- The fixed core of a brushless outrunner: it holds the stator and both shaft bearings and bolts to a quadcopter's arm.
- Datum: motor axis; z = 0 at the arm's top face.
- Arm: 6 mm thick, four 3.2 mm holes on a 19 mm circle at 45° to its length. Screws come from below.
- Stator: 14 mm bore, 12 mm long, lower face at z = 7, bonded on. Its coils hang down to z = 4.85. A block of wire tails, 7.2 mm wide, fills radius 8.4 to 12.5 on the side toward the body, almost down to the arm.
- Bearings: 6 x 12 x 4 mm, at z = 2.6 to 6.6 and 16 to 20.
- Load: 27.5 N upward, reaching the lower bearing from the shaft; 0.42 N·m of peak torque on the stator.
- 12,000 a year.

Thrust pulls the lower bearing upward, so its seat ends in a shoulder at z = 6.6 where the bore narrows to 10.5 mm. The press fit alone need not hold it. Both seats are turned to 11.99 mm for a light press.

The tube is 13.96 mm outside, which leaves room for adhesive in the stator. A 15.4 mm shoulder at z = 7 sets the stator's height. At the upper bearing the wall is just under 1 mm, one reason for 7075-T6.

The foot is a milled cross, 4 mm thick, with an M3 thread through each lobe. A 10 mm screw through the 6 mm arm fills the thread and ends 0.85 mm below the coils' lowest point; a 12 mm screw would run into them. Torque asks only 420 / (4 x 9.5) = 11 N of each screw.

The gap between two lobes takes the block of wire tails and so sets the stator's angle. The finished piece is anodised with both bearing seats plugged. A 10 µm film grows about 5 µm out of each wall, which would narrow the seats to 11.98 mm and double the press on the bearings.

CAD program (CadQuery, mm):

```python
"""Motor base."""

import math
import cadquery as cq

MOTOR_PCD = 19
BEARING_OD = 12
BEARING_W = 4
BEARING_SEAT_D = BEARING_OD - 0.01
LOWER_BEARING_Z, TUBE_TOP = 2.6, 20
UPPER_BEARING_Z = TUBE_TOP - BEARING_W
TUBE_D, TUBE_BORE, TUBE_SHOULDER_D = 13.96, 10.5, 15.4
MOTOR_FOOT_T, MOTOR_FOOT_D, MOTOR_LOBE_W, MOTOR_HUB_D, MOTOR_LOBE_R = 4, 25, 6, 16.4, 2.5
STATOR_Z = 7
LEAD_IN = 0.3


def turned(profile):
    """A round piece from its half section (radius, z)."""
    return cq.Workplane("XZ").polyline(profile).close().revolve(360, (0, 0, 0), (0, 1, 0))


MOTOR_HOLES = [(MOTOR_PCD / 2 * math.cos(math.radians(a)), MOTOR_PCD / 2 * math.sin(math.radians(a))) for a in (45, 135, 225, 315)]


def motor_foot():
    """The cross that carries the four screws."""
    lobes = cq.Workplane("XY").slot2D(MOTOR_FOOT_D, MOTOR_LOBE_W).extrude(MOTOR_FOOT_T)
    hub = cq.Workplane("XY").circle(MOTOR_HUB_D / 2).extrude(MOTOR_FOOT_T)
    return (
        lobes.union(lobes.rotate((0, 0, 0), (0, 0, 1), 90))
        .union(hub)
        .edges("|Z")
        .filter(lambda e: abs(math.hypot(e.Center().x, e.Center().y) - MOTOR_HUB_D / 2) < 0.01)
        .fillet(MOTOR_LOBE_R)
        .rotate((0, 0, 0), (0, 0, 1), 45)
    )


seat, tube, shoulder = BEARING_SEAT_D / 2, TUBE_D / 2, TUBE_SHOULDER_D / 2
body = turned([(0, 0), (shoulder, 0), (shoulder, STATOR_Z), (tube, STATOR_Z), (tube, TUBE_TOP - LEAD_IN), (tube - LEAD_IN, TUBE_TOP), (0, TUBE_TOP)])
bore = turned([(0, 0), (seat + LEAD_IN, 0), (seat, LEAD_IN), (seat, LOWER_BEARING_Z + BEARING_W), (TUBE_BORE / 2, LOWER_BEARING_Z + BEARING_W),
               (TUBE_BORE / 2, UPPER_BEARING_Z), (seat, UPPER_BEARING_Z), (seat, TUBE_TOP - LEAD_IN), (seat + LEAD_IN, TUBE_TOP), (0, TUBE_TOP)])
screws = cq.Workplane("XY").pushPoints(MOTOR_HOLES).circle(3 / 2).extrude(MOTOR_FOOT_T)

result = motor_foot().union(body).cut(bore).cut(screws)
```
